Cold, sweating parts stand right of this chiller wall and electronics left; it meets a floor 11.5 and a shelf 315 mm above the bench at M4 points 151 and 380 behind the front face, 11 left of its right face, and a drip tray starts 1.5 to its right. In mm back/high, it carries a 0.85 kg evaporator at 328/71.5 and 328/181.5, a pump at 207/207 and 257/207, a relay at 279/181, M3 board posts at 285/94.5, 375/94.5, 285/159.5, 375/159.5, 285/202.5, 375/202.5, 285/267.5 and 375/267.5, and a supply plate at 187/54, 227/54, 187/286 and 227/286, whose 8 mm screw heads face it at 182/95, 232/95, 182/245 and 232/245. Cables need 20 mm grommets at 272/288, 160/294 and 364/294, 4.8 mm snap-in mounts at 205/28, 243/28, 271/57, 271/140, 274/222, 195/304, 255/304, 320/304, 387/140 and 387/235, and M4 studs, flush behind, at 232/150, 259/245, 173/255, 354/260, 305/71 and 360/171; 600 yearly.

One wall has to keep wet from dry and carry units on both faces. I punch it from 1.5 mm galvanised DX51D, which stands condensate unpainted, and fold it into a channel 303.5 mm high and 248 mm long. Both 18 mm flanges point left, toward the screw points; on the right the drip tray leaves only 1.5 mm of floor.

Eight tapped M4 collars, 2.8 mm deep, take the screws of floor, shelf and supply plate. Four 10 mm holes clear the supply's 8 mm screw heads, so its plate lies flat.

Board posts are clinched into eight 4.2 mm holes. Pump, relay and six cable mounts sit on studs clinched flush into 4 mm holes, so nothing sticks out where the other face is in use. The other ten mounts snap into 4.8 mm holes, and the evaporator's two studs pass through the same size.

Wires pass through the wall only at three grommet holes near the top, far above any puddle.

The part in build123d (millimetres):

```python
"""Partition, drawn in its place: x = 0 is the chiller's middle, 35 right of the wall's right face; y runs back from the front face, z up from the bench."""

import math
from build123d import *

PLATE = 1.5
FOOT_H = 10
FRONT_SEAM = 33
WINDOW_Z = 394.5
DISPLAY_PLUG = (-62, 5)
FLANGE = 18
DECK = FOOT_H + PLATE
SHELF_Z = 316.5
BULKHEAD_Y = FRONT_SEAM + PLATE
PARTITION_X, PARTITION_Y = -35, (144, 392)
COLLAR_H, CLINCH_D = 1.3, 4.2  # tapped collars; holes for M3 clinch parts
CLEAR = {3: 3.6, 4: 4.8}  # ISO 273 coarse; 4.8 takes the evaporator's studs and the snap-in mounts
GROMMET_D = 20
LOW_TUBE = 49.5
FOAM = 13
EVAPORATOR_PORTS = (40, 154)
EVAPORATOR_STUDS = 110
EVAPORATOR_AT = Plane.YZ.shift_origin((0, 328, LOW_TUBE + EVAPORATOR_PORTS[1] / 2)).offset(PARTITION_X + FOAM).location
TANK_Y = 232
PUMP_Z = 247
PUMP_STUDS = 50
SUPPLY_HOLES = (150, 50)
SUPPLY_PLATE_HOLES = (232, 40)
RELAY_EAR = 21
CONTROL_HOLES = (90, 65)
CONTROL_POST = 10
TIE_ARM = 10
LOW_RUN, TOP_RUN, RISER_RUN, REAR_RUN, MAINS_RUN, VALVE_RUN = 28, 304, 271, 387, -64, 122  # where the bundles lie
UP, DOWN, LEFT, RIGHT, FRONT, BACK = (0, 0, 1), (0, 0, -1), (-1, 0, 0), (1, 0, 0), (0, -1, 0), (0, 1, 0)
HIGH = (Align.CENTER, Align.CENTER, Align.MAX)
SIDES = (-1, 1)


def at(point, axis=UP, x_dir=None):
    return Plane(origin=point, x_dir=x_dir, z_dir=axis).location


def grid(place, dx, dy):
    return [place * Pos(i * dx / 2, j * dy / 2) for i in SIDES for j in SIDES]


def lifted(places, height):
    return [place * Pos(0, 0, height) for place in places]


SUPPLY_AT = at((PARTITION_X - 2 * PLATE, 207, 170), LEFT, DOWN)
RELAY_AT = at((PARTITION_X - PLATE, 300, 181), LEFT, FRONT)
CONTROL_AT, DRIVER_AT = [at((PARTITION_X - CONTROL_POST, 330, z), LEFT, FRONT) for z in (127, 235)]
PAD_AT = at((PARTITION_X, TANK_Y, PUMP_Z - 40), RIGHT, BACK)
GROMMET_AT = [at((DISPLAY_PLUG[0], FRONT_SEAM, WINDOW_Z + DISPLAY_PLUG[1]), FRONT), at((-12, 128, SHELF_Z)),
              *[at((PARTITION_X, y, z), RIGHT) for y, z in ((272, 288), (160, 294), (364, 294))]]
EVAPORATOR_STUD_AT = [EVAPORATOR_AT * at((0, s * EVAPORATOR_STUDS / 2), DOWN) for s in SIDES]
PUMP_STUD_AT = [PAD_AT * Pos(s * PUMP_STUDS / 2, 0) for s in SIDES]
RELAY_STUD_AT = RELAY_AT * Pos(RELAY_EAR, 0)
DRY, WET = (PARTITION_X - PLATE, LEFT), (PARTITION_X, RIGHT)  # the partition's faces
PUSH_MOUNTS = {
    **{name: at((x, y, DECK), UP, way) for name, x, y, way in (
        ("mains 1", MAINS_RUN, 318, BACK), ("mains 2", MAINS_RUN, 284, BACK), ("valve 1", 74, 192, BACK), ("valve 2", 40, VALVE_RUN, LEFT), ("valve 3", -20, VALVE_RUN, LEFT))},
    "bulkhead": at((-30, BULKHEAD_Y, 375), BACK, RIGHT), "shelf": at((GROMMET_AT[1].position.X, 80, SHELF_Z), UP, BACK),
    **{name: at((DRY[0], y, z), DRY[1], way) for name, y, z, way in (
        ("front", 205, LOW_RUN, BACK), ("terminals", 243, LOW_RUN, BACK), ("riser 1", RISER_RUN, 57, UP), ("riser 2", RISER_RUN, 140, UP), ("riser 3", 274, 222, UP),
        ("top 1", 195, TOP_RUN, BACK), ("top 2", 255, TOP_RUN, BACK), ("top 3", 320, TOP_RUN, BACK), ("rear 1", REAR_RUN, 235, UP), ("rear 2", REAR_RUN, 140, UP))}}
TIE_MOUNTS = {name: at((x, y, z), out, way) for name, (x, out), y, z, way in (
    ("motors 1", WET, 232, 160, FRONT), ("motors 2", WET, 269, 245, UP), ("tank", WET, 163, 255, DOWN), ("evaporator", WET, 364, 260, UP),
    ("loads", DRY, 305, 81, BACK), ("boards", DRY, 360, 181, BACK))}
PUSH_AT = list(PUSH_MOUNTS.values())
TIE_STUD_AT = [p * Pos(0, TIE_ARM) for p in TIE_MOUNTS.values()]
PARTITION_FIX = [at((PARTITION_X - 11, y, z), way) for z, way in ((DECK, DOWN), (SHELF_Z - PLATE, UP)) for y in (151, 380)]
SUPPLY_FIX = grid(SUPPLY_AT * Rot(180, 0, 0), *SUPPLY_HOLES)
PLATE_FIX = grid(SUPPLY_AT * Pos(0, 0, -PLATE), *SUPPLY_PLATE_HOLES)
CONTROL_FIX = grid(CONTROL_AT, *CONTROL_HOLES) + grid(DRIVER_AT, *CONTROL_HOLES)


def route(corners, radius):
    """Straights through the corners with an arc at each; one radius, or one for each corner."""
    p = [Vector(c) for c in corners]
    edges, last = [], p[0]
    for a, b, c, r in zip(p, p[1:], p[2:], radius if isinstance(radius, list) else [radius] * len(p)):
        u, v = (b - a).normalized(), (c - b).normalized()
        back = r * math.tan(math.radians(u.get_angle(v)) / 2)
        if (b - u * back - last).length > 0.001:
            edges.append(Edge.make_line(last, b - u * back))
        last = b + v * back
        if r:
            edges.append(Edge.make_tangent_arc(b - u * back, u, last))
    return Wire(edges + [Edge.make_line(last, p[-1])])


def folded(plane, corners, t, start, end, radius=None):
    """Sheet of thickness t folded inside these corners, which run anticlockwise, and drawn along the plane's normal."""
    with BuildPart() as part:
        with BuildSketch(plane.offset(start)):
            with BuildLine():
                add(route(corners, radius or 2 * t))
                offset(amount=t, side=Side.LEFT)
            make_face()
        extrude(amount=end - start, dir=plane.z_dir)
    return part.part


def holes(places, d, depth=4):
    with Locations(*places):
        Cylinder(d / 2, 2 * depth, mode=Mode.SUBTRACT)


def collars(places, d):
    with Locations(*places):
        Cylinder((d + PLATE) / 2, PLATE + COLLAR_H, align=HIGH)
    holes(places, d)


top, tip = SHELF_Z - PLATE, PARTITION_X - FLANGE
with BuildPart() as part:
    add(folded(Plane.XZ, [(tip, DECK), (PARTITION_X, DECK), (PARTITION_X, top), (tip, top)], PLATE, -PARTITION_Y[1], -PARTITION_Y[0]))
    collars(PARTITION_FIX + PLATE_FIX, 4)
    holes(lifted(EVAPORATOR_STUD_AT, FOAM) + PUSH_AT[7:], CLEAR[4])
    holes(SUPPLY_FIX, 10)  # room for the screws' heads
    holes(lifted(CONTROL_FIX, -CONTROL_POST), CLINCH_D)
    holes([*PUMP_STUD_AT, RELAY_STUD_AT, *TIE_STUD_AT], 4)
    holes(GROMMET_AT[2:], GROMMET_D)

result = part.part
```
